This is the front structure of an inspection head that a robot arm presses on a blade with up to 100 N. Datum: x forward from the arm's tool face, z up from the tool axis.

- Behind it is an electronics case. The case's underside is at z = -7, its front at x = 130. Four M4 threads open downward at x = 104 and 116, y = ±30.
- Two rollers, 18 mm across and 30 mm long, turn on upright M5-threaded pins at x = 258, y = ±49, with their middle at z = 0.
- An ultrasound probe slides 5 mm along x on a 20 mm shank at z = 5. A 14 mm spring behind it rests at x = 216. A 4 mm pin at x = 233 enters the shank's slot from below.
- Two units ride inside, 44 × 30 × 32 and 40 × 28 × 26 mm. Each is held from above by two M3 screws at opposite corners, 5 mm in from its edges.
- A cover sits on top at z = 19, with M4 screws at x = 228, y = ±30. It also reaches down in front to z = -23, 76 mm wide, from x = 240.5 forward.

Leads come from the case at z = 5. Twenty a year, used in rain.

Rollers, probe and case must keep their places under load, so I mill one piece from 6061 instead of joining several.

The body spans x = 138 to 240 and is 114 mm wide. A 16 mm thick tongue reaches back under the case, where four sunk M4 screws hold it. Forward, two 8 mm lugs carry the rollers from below. With 50 N at mid-length of a roller, a 16 mm wide lug sees only about 8 MPa beside the pin's hole.

A pocket 86 mm wide, open above, holds both units side by side on a 6 mm floor. Windows open it at the sides. Their sills lie 7 mm above the floor, so without drains rain would stand that deep round the units. Two 6 mm holes through the floor behind the units, at x = 156, y = ±35, let it out.

In front of the pocket a solid block guides the probe. Its 20 mm bore is 24 mm deep and ends in a shoulder at x = 216 for the spring. A 10 mm hole continues into the pocket for the leads. The pin's 4 mm hole comes from below. Two recesses beside the bore save weight, and leave 14 mm of metal for the cover's threads.

CAD program (CadQuery, mm):

```python
"""Probe frame."""

import cadquery as cq

PIN_D = 4
HEAD_CABLE_Z = 5
CASE_LOW = -7
FRAME_FROM, FRAME_TO, FRAME_HALF, FRAME_LOW, FRAME_TOP = 138, 240, 57, -23, 19
FRAME_SCREWS = [(x, y) for x in (104, 116) for y in (-30, 30)]
BRIDGE_FROM = 216
BRIDGE_SCREWS = [(BRIDGE_FROM + 12, y) for y in (-30, 30)]
ROLLER_X = 258
ROLLER_Y = 49
LUG_T = 8
HEAD_PROBE = {"shank": 20, "floor": 216, "pin": 233}
PITCH = 0.7  # M4
CLEAR = 4.5
CAP_HEAD = 7


def block(x0, x1, y0, y1, z0, z1):
    return cq.Workplane("XY").box(x1 - x0, y1 - y0, z1 - z0, centered=False).translate((x0, y0, z0))


def box_screws(box):
    x, y, length, width = box
    return [(x + s * (length / 2 - 5), y + s * (width / 2 - 5)) for s in (-1, 1)]


POCKET_FLOOR = FRAME_LOW + 6
DISPENSER, PREAMPLIFIER = (186, -21, 44, 30), (188, 21, 40, 28)

lug = FRAME_LOW + LUG_T

part = block(FRAME_FROM, FRAME_TO, -FRAME_HALF, FRAME_HALF, FRAME_LOW, FRAME_TOP)

# the plate under the case
plate = (
    cq.Workplane("XY", origin=(0, 0, FRAME_LOW))
    .polyline([
        (FRAME_FROM + 5, 48), (FRAME_FROM, 48), (FRAME_FROM, 38), (96, 38),
        (96, -38), (FRAME_FROM, -38), (FRAME_FROM, -48), (FRAME_FROM + 5, -48),
    ])
    .close()
    .extrude(CASE_LOW - FRAME_LOW)
    .edges("|Z")
    .edges(cq.selectors.BoxSelector((FRAME_FROM - 1, -39, FRAME_LOW), (FRAME_FROM + 1, 39, CASE_LOW)))
    .fillet(4.2)
    .edges("|Z and <X")
    .fillet(8)
)
part = part.union(plate)

# the roller lugs
roller_lug = (
    cq.Workplane("XY", origin=(0, 0, FRAME_LOW))
    .moveTo(FRAME_TO - 5, 30)
    .lineTo(FRAME_TO, 30)
    .lineTo(FRAME_TO, ROLLER_Y - 8)
    .lineTo(ROLLER_X, ROLLER_Y - 8)
    .threePointArc((ROLLER_X + 8, ROLLER_Y), (ROLLER_X, FRAME_HALF))
    .lineTo(FRAME_TO - 5, FRAME_HALF)
    .close()
    .extrude(LUG_T)
    .edges(cq.selectors.NearestToPointSelector((FRAME_TO, ROLLER_Y - 8, FRAME_LOW + LUG_T / 2)))
    .fillet(4.2)
)
part = part.union(roller_lug).union(roller_lug.mirror("XZ"))

# windows, notches and pockets on both sides
window = block(FRAME_FROM + 10, FRAME_TO - 20, 42, FRAME_HALF, -10, 8).edges("|Y").fillet(3.2)
notch = block(174, 194, 42, FRAME_HALF, FRAME_TOP - 4, FRAME_TOP)
relief = block(BRIDGE_FROM + 1, FRAME_TO - 3, 14, 39, FRAME_LOW, HEAD_CABLE_Z).edges("|Z").fillet(6.5)  # it saves weight
for tool in (window, notch, relief):
    part = part.cut(tool).cut(tool.mirror("XZ"))

pocket = block(FRAME_FROM + 10, BRIDGE_FROM - 2, -43, 43, POCKET_FLOOR, FRAME_TOP).edges("|Z").fillet(7)
part = part.cut(pocket)

# screw holes
underside = cq.Plane(origin=(0, 0, FRAME_LOW), xDir=(1, 0, 0), normal=(0, 0, -1))
part = (
    part.copyWorkplane(cq.Workplane(underside))
    .pushPoints(FRAME_SCREWS)
    .cboreHole(CLEAR, CAP_HEAD + 1, 9, CASE_LOW - FRAME_LOW)
    .copyWorkplane(cq.Workplane("XY", origin=(0, 0, FRAME_TOP)))
    .pushPoints(BRIDGE_SCREWS)
    .cboreHole(4 - PITCH, 4, 10, 10 + 2 * PITCH)
    .copyWorkplane(cq.Workplane("XY", origin=(0, 0, lug)))
    .pushPoints([(ROLLER_X, s * ROLLER_Y) for s in (-1, 1)])
    .hole(5, LUG_T)
    .copyWorkplane(cq.Workplane("XY", origin=(0, 0, POCKET_FLOOR)))
    .pushPoints(box_screws(DISPENSER) + box_screws(PREAMPLIFIER))
    .hole(3, 6)
    .copyWorkplane(cq.Workplane("XY", origin=(0, 0, POCKET_FLOOR)))
    .pushPoints([(FRAME_FROM + 18, y) for y in (-35, 35)])  # rain drains here
    .hole(6, POCKET_FLOOR - FRAME_LOW)
)

# cable holes, and the seats of the probe and its pin, with their lead-ins
part = (
    part.copyWorkplane(cq.Workplane("ZY", origin=(FRAME_FROM, 0, HEAD_CABLE_Z)))
    .hole(10, 10)
    .copyWorkplane(cq.Workplane("YZ", origin=(FRAME_TO, 0, HEAD_CABLE_Z)))
    .cboreHole(10, HEAD_PROBE["shank"], FRAME_TO - HEAD_PROBE["floor"], FRAME_TO - BRIDGE_FROM + 2)
    .edges(cq.selectors.NearestToPointSelector((FRAME_TO, 0, HEAD_CABLE_Z)))
    .chamfer(0.5)
    .copyWorkplane(cq.Workplane(underside))
    .pushPoints([(HEAD_PROBE["pin"], 0)])
    .hole(PIN_D, HEAD_CABLE_Z - FRAME_LOW)
    .edges(cq.selectors.NearestToPointSelector((HEAD_PROBE["pin"], 0, FRAME_LOW)))
    .chamfer(0.5)
)

result = part
```
